Seal the joint between a motor's frame and the hollow foot that carries its power connector. Sizes are from the connector's upright axis, with x toward the shaft end.

- Frame: flat top, with a shallow pocket from x = -17.2 to 24.7 and y = ±17.2.
- Foot: flat underside from x = -20 to 27.5 and y = ±20. Metal lands from x = -17 to 24.5 and y = ±17 pass down into the pocket and hold the two flat faces 1.15 mm apart.
- The lands carry the earth, so nothing may get under them.
- Water jets, oil mist, up to 100 °C.
- 6,000 a year.

The metal lands fix the gap at 1.15 mm, so the sheet's thickness alone decides the squeeze. A 1.5 mm sheet is compressed by 23%. Sheet varies by about 0.2 mm, which gives 12 to 32%: still tight at the thin end and not crushed at the thick end.

The shape is a closed frame cut from flat NBR, which stands oil; a steel-rule die is enough for it. The window is 41.9 × 34.4 mm, 0.2 mm clear of the lands all round. That keeps the rubber from beneath them only while the gasket is centred: laid loose on the frame and 0.5 mm off, it would reach 0.3 mm under a land and spoil the earth contact. So it is first stuck to the foot's flat face, round the lands, with a few dabs of rubber adhesive, and goes down with the foot. The outside stands about 0.6 mm beyond the foot, so that a slightly shifted gasket still covers the whole face. That leaves a band 3.4 mm wide with no screw holes through it.

CAD program (FreeCAD, mm):

```python
"""Pedestal gasket."""

import math
import FreeCAD as App
import Part
from FreeCAD import Vector

FRAME_W = 129
GASKET_T = 0.8
FOOT_SHEET, FOOT_GASKET_T = 1.5, 1.15  # under the pedestal, whose lands stop it: 12 to 32% on a sheet within 0.2
CAP_DRAFT = 1
POWER_TOP = 117.5
SHELL_H = 21
PEDESTAL_Z = FRAME_W / 2 + FOOT_GASKET_T
PEDESTAL_H = POWER_TOP - SHELL_H - GASKET_T - PEDESTAL_Z
PEDESTAL_W = 39
PEDESTAL_NOSE = 27.5
PEDESTAL_R = 2
LAND_W, LAND_NOSE, LAND_R, LAND_PLAY = 34, 24.5, 2, 0.2  # bare feet inside the gasket, which carry the earth


def lean(height, angle):
    """How far a drafted wall moves over that height."""
    return height * math.tan(math.radians(angle))


def outline(nose, w, r, z=0.0):
    """A face at height z from -w to nose in x and -w to w in y, with corners rounded by r."""
    k = r * (1 - math.sqrt(0.5))  # from a corner's sides to the middle of its arc

    def line(x1, y1, x2, y2):
        return Part.LineSegment(Vector(x1, y1, z), Vector(x2, y2, z)).toShape()

    def arc(x1, y1, x2, y2, x3, y3):
        return Part.Arc(Vector(x1, y1, z), Vector(x2, y2, z), Vector(x3, y3, z)).toShape()

    return Part.Face(Part.Wire([
        line(-w + r, -w, nose - r, -w),
        arc(nose - r, -w, nose - k, -w + k, nose, -w + r),
        line(nose, -w + r, nose, w - r),
        arc(nose, w - r, nose - k, w - k, nose - r, w),
        line(nose - r, w, -w + r, w),
        arc(-w + r, w, -w + k, w - k, -w, w - r),
        line(-w, w - r, -w, -w + r),
        arc(-w, -w + r, -w + k, -w + k, -w + r, -w),
    ]))


def land_outline(more=0.0):
    """The plan of the pedestal's lands, grown by that much."""
    w, nose, r = LAND_W / 2 + more, LAND_NOSE + more, LAND_R + more
    return outline(nose, w, r)


def pedestal_outline(z, nose, inset=0.0):
    """The pedestal's plan at height z; its front lies at nose."""
    w, r = PEDESTAL_W / 2 + lean(PEDESTAL_H - z, CAP_DRAFT) - inset, PEDESTAL_R
    return outline(nose - inset, w, r, z)


up = Vector(0, 0, FOOT_SHEET)
gasket = pedestal_outline(0, PEDESTAL_NOSE, -0.6).extrude(up)
gasket = gasket.cut(land_outline(LAND_PLAY).extrude(up))

result = gasket
Part.show(result)
```
